When the controller fails, this part stops the whole arm: it stands under the inner arm of a SCARA robot and runs into a urethane pad at either end of the shoulder's travel.

Take the arm's underside as datum. The aluminium arm has a boss 21 mm across, 82 mm from the shoulder axis, with a 12 mm bore 23 deep and an M10 thread from there to 41.5 deep. The pad lies from 1 to 13 mm below the datum, on the base's deck, which the part must clear at every angle. It can be reached only from below.

The blow is 12 kN sideways, from either side. Dry rooms; 3,000 a year.

A 12 kN blow just below an aluminium face must not be left to a thread. A fitted shank, 11.96 mm across and 22.5 long, takes it in the bore, and the M10 thread beyond only holds the part in.

The head reaches 8.8 mm down, so it covers 7.8 mm of the pad and clears the deck by 4.2. The force then acts about 4.9 mm below the arm: 12,000 × 4.9 / 168 mm³ = 350 MPa in the shank. That calls for heat-treated 42CrMo4 rather than plain steel.

It is turned from bar. The head is 15.5 mm across at its root, so its shoulder seats on the arm, and a 3 mm relief lets the thread run out before the shank. A 6 mm hexagon is broached into the lower end, 5 deep, for the key. Zinc keeps off rust.

The part in build123d (millimetres):

```python
"""J1 striker."""

import math
from build123d import *

FIT = 0.04  # the shank under its bore; the hexagon is twice this over its key
LEAD_IN = 0.5


def polar(radius, angle, centre=(0, 0)):
    return centre[0] + radius * math.cos(math.radians(angle)), centre[1] + radius * math.sin(math.radians(angle))


def bolt_circle(d, count, start=0, centre=(0, 0)):
    return [polar(d / 2, start + 360 * k / count, centre) for k in range(count)]


END_GAP = 0.5
STRIKER_D = (15.5, 13.5)
STRIKER_H = 8.8
STRIKER_SHANK = 12
STRIKER_SEAT = 23
STRIKER_L = 39
STRIKER_RELIEF, STRIKER_KEY, STRIKER_SOCKET = (7.7, 3), 6, (5, 6.5)  # the relief's diameter and width; the depths of hexagon and hole
CUT, ON_AXIS = Mode.SUBTRACT, [(0, 0)]
UP = (Align.CENTER, Align.CENTER, Align.MIN)


def rod(d, z0, z1, at=ON_AXIS, mode=Mode.ADD, plane=Plane.XY):
    with Locations(*[plane.location * Pos(x, y, min(z0, z1)) for x, y in at]):
        Cylinder(d / 2, abs(z1 - z0), align=UP, mode=mode)


def bore(d, z0, z1, at=ON_AXIS, plane=Plane.XY):
    rod(d, z0, z1, at, CUT, plane)


def polygon(points):
    """A face through (x, y) or (x, y, corner radius)."""
    if sum(a[0] * b[1] - a[1] * b[0] for a, b in zip(points, [*points[1:], points[0]])) < 0:
        points = points[::-1]
    with BuildSketch() as face:
        Polygon(*[p[:2] for p in points], align=None)
        for x, y, radius in (p for p in points if len(p) == 3):
            fillet(face.vertices().sort_by_distance((x, y, 0))[0], radius)
    return face.sketch


def turned(points, x=0, mode=Mode.ADD, arc=360):
    revolve(Pos(x, 0) * (Plane.XZ * polygon(points)), Axis((x, 0, 0), (0, 0, -1)), arc, mode=mode)


def raised(face, z0, z1, mode=Mode.ADD):
    extrude(Pos(0, 0, z0) * face, z1 - z0, dir=(0, 0, 1), mode=mode)


def hexagon(flats):
    return polygon(bolt_circle(flats / math.cos(math.pi / 6), 6))


def ring(inside, outside, height):
    with BuildPart() as part:
        rod(outside, 0, height)
        bore(inside, 0, height)
    return part.part


def striker_profile():
    (root, tip), shank, end, c = (d / 2 for d in STRIKER_D), (STRIKER_SHANK - FIT) / 2, STRIKER_SEAT - END_GAP, 0.8
    return [(0, -STRIKER_H), (tip - c, -STRIKER_H), (tip, c - STRIKER_H), (root, -LEAD_IN), (root, 0), (shank, 0), (shank, end - LEAD_IN),
            (shank - LEAD_IN, end), (5, end), (5, STRIKER_L - 1), (4, STRIKER_L), (0, STRIKER_L)]


with BuildPart() as part:
    turned(striker_profile())
    add(Pos(0, 0, STRIKER_SEAT - END_GAP) * ring(STRIKER_RELIEF[0], STRIKER_SHANK, STRIKER_RELIEF[1]), mode=CUT)
    bore(STRIKER_KEY, -STRIKER_H, STRIKER_SOCKET[1] - STRIKER_H)
    raised(hexagon(STRIKER_KEY + 2 * FIT), -STRIKER_H, STRIKER_SOCKET[0] - STRIKER_H, CUT)

result = part.part
```
